We need the output shaft of a quarter-turn air actuator. Take its mid-length as z = 0.

Two racks, module 2.5 and 20 degrees, drive it from opposite sides, with pitch lines 22.5 mm from the axis and teeth about 34 mm wide at their tips. Two 6006 bearings (bore 30, width 13) have their inner faces at z ±20.8. The shaft goes into its housing through a 55.04 mm bore with both bearings fitted.

Users' hubs are 1 1/8 inch with a 1/4 inch key in a keyway 38.1 long, on both ends, out to z ±85.7, each held by a 3/8-24 UNF screw. Fitters time the racks by the keyways.

Loads: 159 N m, 1,100 N along, 2,200 N across a tip, and up to 9.6 kN sideways from the racks when a load is stopped. Greased inside. We build 800 a year.

A pitch radius of 22.5 mm at module 2.5 gives 18 teeth. I cut them on the shaft itself, 35 mm wide, so no joint has to carry the 159 N m. The tips are 50 mm across and pass the 55.04 mm bore.

The material is 42CrMo4 bar, bought at 30 to 34 HRC. It is turned, hobbed, keyed and ground, and no quench bends the finished teeth. Shoulders of 36 mm lie below the tooth roots, so the hob runs out freely, and the bearings press against them. Journals are 30.012 mm for a light press, with a grinding relief beside each shoulder.

The ends are 28.57 mm with keyways 3.65 mm deep. On the 21.3 mm circle inside the keyway floor, bending gives 89 MPa and torsion 84 MPa, together 171 MPa. A tooth stands in line with the keyways, which fixes the timing.

The part in CadQuery (millimetres):

```python
"""Pinion shaft."""

import math
import cadquery as cq

INCH = 25.4


class Thread:
    def __init__(self, name, d, pitch, drill):
        self.name = name
        self.d = d
        self.pitch = pitch
        self.drill = drill


SHAFT_THREAD = Thread("3/8-24 UNF", 9.525, INCH / 24, 8.5)
DRILL_POINT = 140
SINK = 0.3  # lead-in at the mouth of a tapped hole
MODULE = 2.5
TEETH = 18
PRESSURE_ANGLE = 20
PINION_BACKLASH = 0.03
PITCH_R = MODULE * TEETH / 2
TIP_R, ROOT_R = PITCH_R + MODULE, PITCH_R - 1.25 * MODULE
TOOTH_PITCH = math.pi * MODULE
BEARING_ID = 30
BEARING_Z = 20.8  # inner face from the middle
SHAFT_D, SHAFT_L, SHAFT_CHAMFER = 28.57, 171.4, 1
JOURNAL_D, JOURNAL_END = BEARING_ID + 0.012, 35  # m5 seat of the bearing
RELIEF_D, RELIEF_W = 29.2, 2  # grinding relief
SHOULDER_D = 36
GEAR_W, GEAR_CHAMFER = 35, 1
KEYWAY_W, KEYWAY_L, KEYWAY_DEPTH = 6.37, 38.1, 3.65  # for the 1/4 inch key of the user's hub
SHAFT_TAP_DEPTH = 14.3


def point_length(d):
    return d / 2 / math.tan(math.radians(DRILL_POINT / 2))


def drill_depth(thread, depth):
    """Full-diameter depth of the tap drill under a blind thread."""
    return round(depth + 1.6 * thread.pitch, 1)


def tapped_hole(thread, depth, sink=SINK):
    """A countersunk blind thread, down from the origin."""
    thread_r, drill_r = thread.d / 2, thread.drill / 2
    drilled = drill_depth(thread, depth)
    return half_section([
        (0, 0), (thread_r + sink, 0), (thread_r, -sink), (thread_r, -depth),
        (drill_r, -depth), (drill_r, -drilled), (0, -drilled - point_length(thread.drill)),
    ]).revolve()


def half_section(points):
    """The closed (radius, z) outline of a turned piece."""
    return cq.Workplane("XZ").polyline(points).close()


def tooth_gap():
    """The space between two involute teeth, about the x axis."""
    base_r = PITCH_R * math.cos(math.radians(PRESSURE_ANGLE))

    def involute(r):
        angle = math.acos(base_r / r)
        return math.tan(angle) - angle

    def flank(r):
        angle = (TOOTH_PITCH / 2 + PINION_BACKLASH) / 2 / PITCH_R - involute(PITCH_R) + involute(max(r, base_r))
        return r * math.cos(angle), r * math.sin(angle)

    rise = TIP_R + 0.3 - base_r
    points = [flank(base_r + rise * (k / 6) ** 2) for k in range(7)]
    opposite = [(x, -y) for x, y in reversed(points)]
    x0, y0 = flank(ROOT_R)
    return (
        cq.Workplane("XY")
        .moveTo(x0, y0)
        .lineTo(*points[0])
        .spline(points[1:], includeCurrent=True)
        .threePointArc((TIP_R + 0.3, 0), opposite[0])
        .spline(opposite[1:], includeCurrent=True)
        .lineTo(x0, -y0)
        .threePointArc((ROOT_R, 0), (x0, y0))
        .close()
    )


def shaft_outline():
    """(radius, z) from one tip to the gear."""
    end_r, journal_r, tip = SHAFT_D / 2, JOURNAL_D / 2, SHAFT_L / 2
    return [(end_r - SHAFT_CHAMFER, tip), (end_r, tip - SHAFT_CHAMFER), (end_r, JOURNAL_END), (journal_r, JOURNAL_END - SHAFT_CHAMFER),
            (journal_r, BEARING_Z + RELIEF_W), (RELIEF_D / 2, BEARING_Z + RELIEF_W), (RELIEF_D / 2, BEARING_Z), (SHOULDER_D / 2, BEARING_Z),
            (SHOULDER_D / 2, GEAR_W / 2), (TIP_R - GEAR_CHAMFER, GEAR_W / 2), (TIP_R, GEAR_W / 2 - GEAR_CHAMFER)]


half = [(0, SHAFT_L / 2), *shaft_outline()]
shaft = half_section(half + [(r, -z) for r, z in reversed(half)]).revolve()

# a tooth stands in line with the keyways
gap = tooth_gap().extrude(GEAR_W / 2).val()
gaps = (
    cq.Workplane("XY")
    .polarArray(0, 180 / TEETH, 360, TEETH)
    .eachpoint(lambda loc: gap.moved(loc))
)
shaft = shaft.cut(gaps).cut(gaps.translate((0, 0, -GEAR_W / 2)))

keyways = (
    cq.Workplane("YZ")
    .workplane(offset=SHAFT_D / 2)
    .pushPoints([(0, -SHAFT_L / 2), (0, SHAFT_L / 2)])
    .slot2D(2 * KEYWAY_L, KEYWAY_W, 90)
    .extrude(-KEYWAY_DEPTH)
)
shaft = shaft.cut(keyways)

end_hole = tapped_hole(SHAFT_THREAD, SHAFT_TAP_DEPTH).translate((0, 0, SHAFT_L / 2))
shaft = shaft.cut(end_hole).cut(end_hole.mirror("XY"))

result = shaft
```
